A radio-controlled buggy sends drive from its rear gearbox to its front one through a loose centre shaft. This part joins each end of that shaft to a gearbox input shaft. Two per car, 60,000 a year.

Distances run along the axis from the face that the part butts against.

- Input shaft: 5 mm across, reaching 7.5 mm in, with one flat 2 mm from its axis.
- Butting face: a gear at the rear; at the front, a bearing, to be touched only on its 6.7 mm inner ring.
- Centre shaft: a 6 mm ball centred at 13 mm, its flat tip 2.7 mm ahead of the centre, with a 2 mm cross pin 9.8 mm long. It must float 1.5 mm each way.
- At the rear, the part turns in an 11.5 mm hole in a plate that lies from 5 to 8 mm.
- Torque: 0.42 N m, both ways.
- Dust and damp grass.

The torque is small. On the pin's two ends, about 4 mm from the axis, it makes 0.42 / (2 x 0.004) = 53 N each. Free-cutting steel turned from bar carries that.

The outside is 10 mm, which covers the 9.8 mm pin and leaves 0.75 mm all round in the plate's hole. The ball runs in a 6.1 mm bore with its floor at 8.4 mm, so its tip still clears by 0.4 mm at full float. The 2.1 mm slot starts at 10.5 mm, just where the pin's edge arrives, and runs out at the 17.5 mm end.

An M3 grub screw at 4 mm bears on the shaft's flat. The wall there is 2.5 mm thick, so a 3 mm screw ends flush with the outside and turns clear inside the plate's hole. The butting end is coned down to 6.8 mm. The bearing's shield lies about 0.2 mm below its face, so the cup touches the inner ring alone.

The model, in FreeCAD:

```python
"""Centre cup."""

import FreeCAD as App
import Part
from FreeCAD import Vector

M3 = 3
SMALL_BEARING = (5, 10, 4)
CUP_D = 10
CUP_BORE = 6.1
CENTRE_CUP_L, CENTRE_CUP_FLOOR, CENTRE_CUP_BALL, CENTRE_SLOT, FLOAT, GRUB_AT = 17.5, 8.4, 13, 2.1, 1.5, 4

r, bore = CUP_D / 2, SMALL_BEARING[0] / 2
profile = Part.makePolygon([
    Vector(bore, 0, 0),
    Vector(3.4, 0, 0),
    Vector(r, 0, 1),
    Vector(r, 0, CENTRE_CUP_L - 0.3),
    Vector(r - 0.3, 0, CENTRE_CUP_L),
    Vector(CUP_BORE / 2, 0, CENTRE_CUP_L),
    Vector(CUP_BORE / 2, 0, CENTRE_CUP_FLOOR),
    Vector(bore, 0, CENTRE_CUP_FLOOR),
    Vector(bore, 0, 0),
])
cup = Part.Face(profile).revolve(Vector(0, 0, 0), Vector(0, 0, 1), 360)

slot_floor = CENTRE_CUP_BALL - 1 - FLOAT
slot = Part.makeBox(
    14, CENTRE_SLOT, CENTRE_CUP_L - slot_floor,
    Vector(-7, -CENTRE_SLOT / 2, slot_floor),
)
hole = Part.makeCylinder(M3 / 2, 6, Vector(0, 0, GRUB_AT), Vector(0, 1, 0))

result = cup.cut(slot).cut(hole)
Part.show(result)
```
